A vacuum lifter's head is held down for upright work by a cross piece that swings over two hooks. Take the latch's pivot axis as datum. The hooks are 8 mm wide, 202 mm apart between centres, with flat tops 55 mm up that run from 5 mm outboard to 6 mm inboard, where a step rises. The cross piece joins two 6 mm ears whose inner faces are 212 mm apart; their openings will be cut to suit it. A hand lever 13 mm high is welded to its outboard face and a 4 mm spring finger to its inboard face. It must free the hooks when swung 11 degrees outboard. The hooks pull up with 450 N in all, possibly on one side only. The arm passes 86 mm up. Use is outdoors, at 150 a year.

Strength hardly matters here. The hooks pull 5 mm from the ears, so even 450 N on one side is 2.2 Nm, or 5 MPa in a 14 mm square bar. The size comes from what the bar must touch: a 14 mm face takes the full height of the 13 mm lever, and a flat underside bears squarely on the hooks.

With its inboard face 3 mm inboard of the pivot, the bar covers 8 mm of each hook and stays 3 mm short of the step. Swung 11 degrees, it clears the hooks by 2.7 mm.

S355 square bar needs only sawing and tumbling before it is welded and coated. At 218 mm it enters each ear by 3 mm, half the ear's thickness. The other half is filled by a plug weld from outside, so no weld bead lies beside the hooks.

The model, in build123d:

```python
"""Latch bar, drawn standing on one end: z runs along the bar, x points inboard and y up.

The origin is the middle of that end, 4 mm outboard of the latch's pivot axis and 63 mm above it, so the underside lies 1 mm over the hooks at rest.
"""

from build123d import *

CHANNEL_W = 210
RAIL_Y = CHANNEL_W / 2
LATCH_BAR = 14
EAR_Y = RAIL_Y + 1
TENON = 3
UP = (0, 0, 1)


def outline(corners):
    """A sketch through (x, y) corners; a third number rounds that corner."""
    with BuildSketch() as sketch:
        with BuildLine():
            Polyline(*[c[:2] for c in corners], close=True)
        make_face()
        for corner in corners:
            if len(corner) > 2:
                fillet(sketch.vertices().sort_by_distance((*corner[:2], 0))[0], corner[2])
    return sketch.sketch


def block(x, y, z, r=0, mode=Mode.ADD):
    """A box between pairs of coordinates, its upright edges rounded."""
    corners = [(a, b, r) if r else (a, b) for a, b in ((x[0], y[0]), (x[1], y[0]), (x[1], y[1]), (x[0], y[1]))]
    extrude(Pos(0, 0, z[0]) * outline(corners), z[1] - z[0], dir=UP, mode=mode)


def both(size):
    return -size / 2, size / 2


with BuildPart() as bar:
    block(both(LATCH_BAR), both(LATCH_BAR), (0, 2 * (EAR_Y + TENON)))

result = bar.part
```
